The square front of a panel-mounted rotary switch hides the fixing screws and carries the position label under a clear window. Heights are measured forward from the panel's face.

- Four M4 screws on 36 x 36 mm clamp it to the panel; their heads are 8 mm wide and 3.1 mm high.
- A 5 mm square shaft turns in the centre.
- Label: 45.3 mm square with 3.15 mm corner radii, 0.3 mm thick, rear face at 4.6 mm, opening 25.3 mm.
- Window: same outline, from 4.9 to 6.5 mm, opening 24.3 mm. A 28 mm ring round the opening is sunk 0.6 mm.
- Both openings have a round notch, centred 12.2 mm above the middle; the window's is 3.7 mm wide.
- The window needs no loose fasteners, and a screwdriver lifts it out.
- The knob turns at 7.5 mm or higher; its 9.2 mm hub reaches down to 5.5 mm.
- Panel field: 50 x 50 mm.
- Dry indoor use; it must not feed a flame.
- 100,000 a year.

Label, window and screw heads share 6.5 mm of height, and the window must come out again. I drew the frame for ABS V0, which stays flat but bends too little for these snap hooks; it must be moulded in PC V0 instead.

- **Floor, 1.3 mm:** the screw heads end at 1.3 + 3.1 = 4.4 mm, 0.2 mm under the label.
- **Ribs and a 34 mm ring, 1.1 mm thick:** they rise to 4.6 mm and carry the label. A 1.2 mm rim surrounds label and window.
- **Two hooks, 6 mm wide and 0.9 mm thick:** each barb overlaps the window's edge by 12.5 - 12.15 = 0.35 mm. The hooks are curved like the collar, so at the root the outer face lies 0.58 mm and the inner corners 0.72 mm from the neutral axis. Over 5 mm of free length the overlap stretches the outer face by 3 x 0.58 x 0.35 / 5² = 2.4 % and squeezes the inner corners by 3 x 0.72 x 0.35 / 5² = 3.0 %. ABS bears about 2 %, so its hooks could whiten or crack. PC bears about 4 %, enough for a window that seldom comes out, and it shrinks about as much, so the mould can stay as drawn.
- **Sloped barbs:** prising the window pushes them inward. A 6 mm gap in the collar, below the centre, lets the screwdriver in.
- **Openings under the barbs:** the mould's core reaches through the floor there, so no slides are needed.
- **Collar:** it centres the window, and a round key on it fits the notches, so the label cannot go in turned.

CAD program (build123d, mm):

```python
"""Frame."""

from math import radians, tan
from build123d import *

DRAFT = 0.6  # degrees, on moulded walls
LEAN = tan(radians(DRAFT))
SLIP = 0.1  # lowers the barbs, to leave the window less play
PLATE, PLATE_R = 48, 4.5
FIX_PITCH, FIX_HOLE, CENTRE_HOLE = 36, 4.5, 8.5
FRAME_T, RIM, EDGE_R = 6.5, 1.2, 0.6
FRAME_FLOOR, RIB, RIB_D = 1.3, 1.1, 34
WINDOW_T, LEGEND_T = 1.6, 0.3
LEGEND_SEAT = FRAME_T - WINDOW_T - LEGEND_T
COLLAR_D, KEY_D, KEY_Y = 24, 3.4, 12.2
RING_DEPTH = 0.6
HOOK_W, HOOK_T, BARB, BARB_H, SLIT = 6, 0.9, 0.5, 0.7, 1.2
PRY_W = 6  # gap in the collar, behind the knob, where a screwdriver lifts the window
CATCH = FRAME_T - RING_DEPTH + BARB - SLIP  # where the frame's barbs stand out furthest
ON_FACE = (Align.CENTER, Align.CENTER, Align.MIN)


def drafted(sketch, start, end):
    """Prisms of a sketch from z = start to z = end, which narrow toward the end."""
    neutral = Plane((0, 0, start), z_dir=(0, 0, end - start))
    prisms = [Solid.extrude(Pos(0, 0, start) * face, (0, 0, end - start)) for face in sketch.faces()]
    return [p.draft([f for f in p.faces() if abs(f.normal_at().Z) < 0.5], neutral, DRAFT) for p in prisms]


def plate_outline(inset=0):
    with BuildSketch() as outline:
        RectangleRounded(PLATE - 2 * inset, PLATE - 2 * inset, PLATE_R - inset)
    return outline.sketch


def keyhole(grow=0):
    with BuildSketch() as hole:
        Circle(COLLAR_D / 2 + grow)
        with Locations((0, KEY_Y)):
            Circle(KEY_D / 2 + grow)
    return hole.sketch


def hook_windows():
    with BuildPart() as windows:
        add(drafted(Face.make_rect(COLLAR_D + 2 * (BARB + SLIT), HOOK_W + SLIT), 0, CATCH))
        Cone(COLLAR_D / 2 - CATCH * LEAN, COLLAR_D / 2, CATCH, align=ON_FACE, mode=Mode.SUBTRACT)
    return windows.part


with BuildPart() as frame:
    add(drafted(plate_outline(), 0, FRAME_T))
    fillet(frame.edges().group_by(Axis.Z)[-1], EDGE_R)
    add(drafted(plate_outline(RIM), FRAME_T, FRAME_FLOOR), mode=Mode.SUBTRACT)
    with BuildSketch(mode=Mode.PRIVATE) as ribs:  # they carry the legend plate
        for turn in (0, 90):
            Rectangle(RIB, PLATE - RIM, rotation=turn)
        Circle(RIB_D / 2)
        Circle(RIB_D / 2 - RIB, mode=Mode.SUBTRACT)
    add(drafted(ribs.sketch, FRAME_FLOOR, LEGEND_SEAT))
    with BuildSketch(mode=Mode.PRIVATE) as collar:
        add(keyhole())
        Circle(COLLAR_D / 2 - RIB, mode=Mode.SUBTRACT)
        Rectangle(PLATE, HOOK_W + 2 * SLIT, mode=Mode.SUBTRACT)
        Rectangle(PRY_W, PLATE, align=(Align.CENTER, Align.MAX), mode=Mode.SUBTRACT)
    add(drafted(collar.sketch, FRAME_FLOOR, CATCH))
    # Two hooks hold the window, and their sloped barbs give way when it is prised; the floor is open under them
    add(hook_windows(), mode=Mode.SUBTRACT)
    with BuildPart():
        with BuildSketch(Plane.XZ):
            r, back = COLLAR_D / 2, CATCH * LEAN
            Polygon((r - back - HOOK_T, 0), (r - back, 0), (r - BARB * LEAN, CATCH - BARB), (r + BARB, CATCH), (r + BARB, CATCH + BARB_H / 4),
                    (r, CATCH + BARB_H), (r - HOOK_T + back, CATCH + BARB_H), align=None)
        revolve(axis=Axis.Z)
        add(drafted(Face.make_rect(PLATE, HOOK_W), 0, 2 * FRAME_T), mode=Mode.INTERSECT)
    with BuildSketch():
        Circle(CENTRE_HOLE / 2)
        with GridLocations(FIX_PITCH, FIX_PITCH, 2, 2):
            Circle(FIX_HOLE / 2)
    extrude(amount=FRAME_FLOOR, mode=Mode.SUBTRACT)

result = frame.part
```
